Two graphite brushes, side by side along the radius, run on the bared turns of a ring transformer under oil. Design the block that guides them. Heights are from the track.

The brushes' centres are 94 and 113.5 mm from the spindle axis. Each is 30 mm long: a 15 mm blade below, and above it a head of 18 mm radially by 8 across. The two blades differ in width and must never be swapped or turned round. Each head therefore has a 2 mm corner cut off, on the side facing the other brush; on both it is the corner on the anticlockwise flank, seen from above. Brushes wear by 10 mm.

A spring of 8.5 mm outside diameter presses on each with 2.3 N. It is 20 mm long over a new brush and ends under a 2 mm cap, which comes off upward with two M4 screws. A brass arm, 4 mm thick, carries the block, with its underside at 37.4 mm. Nothing may pass 128 mm from the spindle. Oil temperature: 85 °C at most. Yearly quantity: 600.

The holder is a block of free-cutting brass, 42 × 25 × 47 mm, sawn from bar, with both guides broached right through. It is soldered into the arm.

It begins 3 mm above the track and ends at 50 mm, which is a new brush plus its 20 mm spring. After 10 mm of wear the head's lower edge is 5 mm above the track, still 2 mm inside the guide.

The guides are 18.1 × 8.1 mm, 0.1 mm larger than the heads. At 19.5 mm pitch that leaves a 1.4 mm web between them. Each has a corner filled to match its brush's cut one, so a wrong or turned brush won't go in. A 9 mm bore through each guide keeps the spring straight.

End walls of 2.2 mm keep the block within 126 mm of the spindle. Across the radius it is 25 mm wide because the cap's M4 threads lie beside the web, with about 2 mm of brass on either side of them.

The part in build123d (millimetres):

```python
"""Track brush holder. Guides two brushes that share the current, each under its own spring, which a bore keeps straight.

z runs up from the block's underside, 3 mm above the track; x runs outward, with the spindle axis at x = -103.75.
"""

from math import cos, radians, sin
from build123d import *

BRUSH_W, BRUSH_PITCH = {"track": 18, "collector": 12}, {"track": 19.5, "collector": 14}
BRUSH_T = 8
BRUSH_PLAY = 0.1
BRUSH_KEY = 2
HOLDER = {"track": (42, 25), "collector": (32, 25)}
HOLDER_L = 47
HOLDER_TAP = 8
BRUSH_CAP_SCREWS = 17
BRUSH_SPRING_BORE = 9
CUT = Mode.SUBTRACT


def pair(apart, at=(0, 0), angle=0):
    return [(at[0] + s * apart / 2 * cos(radians(angle)), at[1] + s * apart / 2 * sin(radians(angle))) for s in (-1, 1)]


def outline(*points):
    """A sketch through corners (u, v), or (u, v, radius) where rounded."""
    with BuildSketch() as sketch:
        Polygon(*[p[:2] for p in points], align=None)
        for u, v, radius in [p for p in points if len(p) == 3]:
            fillet(sketch.vertices().sort_by_distance((u, v, 0))[0], radius)
    return sketch.sketch


def oblong(width, height, radius=0, at=((0, 0),)):
    with BuildSketch() as sketch:
        with Locations(*at):
            if radius:
                RectangleRounded(width, height, radius)
            else:
                Rectangle(width, height)
    return sketch.sketch


def discs(diameter, at=((0, 0),)):
    with BuildSketch() as sketch:
        with Locations(*at):
            Circle(diameter / 2)
    return sketch.sketch


def pad(sketch, start, end, axis="Z", mode=Mode.ADD):
    """Extrudes the sketch along an axis, in the part that is being built."""
    low, high = sorted((start, end))
    plane = {"X": Plane.YZ.offset(low), "Y": Plane.XZ.offset(-high), "Z": Plane.XY.offset(low)}[axis]
    extrude(plane * sketch, high - low, dir=plane.z_dir, mode=mode)


def pocket(sketch, start, end, axis="Z"):
    pad(sketch, start, end, axis, CUT)


CAP_SCREWS = pair(BRUSH_CAP_SCREWS, angle=90)


def brush_corners(kind, side, play=0):
    """Section of the inner (-1) or outer brush. On the track one corner is cut off, so that each fits only its own guide, one way round."""
    x, y = side * (BRUSH_W[kind] + play) / 2, (BRUSH_T + play) / 2
    return [(-x, -y), (x, -y), (x, y)] + ([(side * BRUSH_KEY - x, y), (-x, y - BRUSH_KEY)] if kind == "track" else [(-x, y)])


kind = "track"

with BuildPart() as holder:
    pad(oblong(*HOLDER[kind]), 0, HOLDER_L)
    for side in (-1, 1):
        pocket(Pos(side * BRUSH_PITCH[kind] / 2, 0) * outline(*brush_corners(kind, side, BRUSH_PLAY)), 0, HOLDER_L)
    pocket(discs(BRUSH_SPRING_BORE, pair(BRUSH_PITCH[kind])), 0, HOLDER_L)
    pocket(discs(4, CAP_SCREWS), HOLDER_L - HOLDER_TAP, HOLDER_L)
    pocket(discs(3.3, CAP_SCREWS), HOLDER_L - HOLDER_TAP - 3, HOLDER_L)

result = holder.part
```
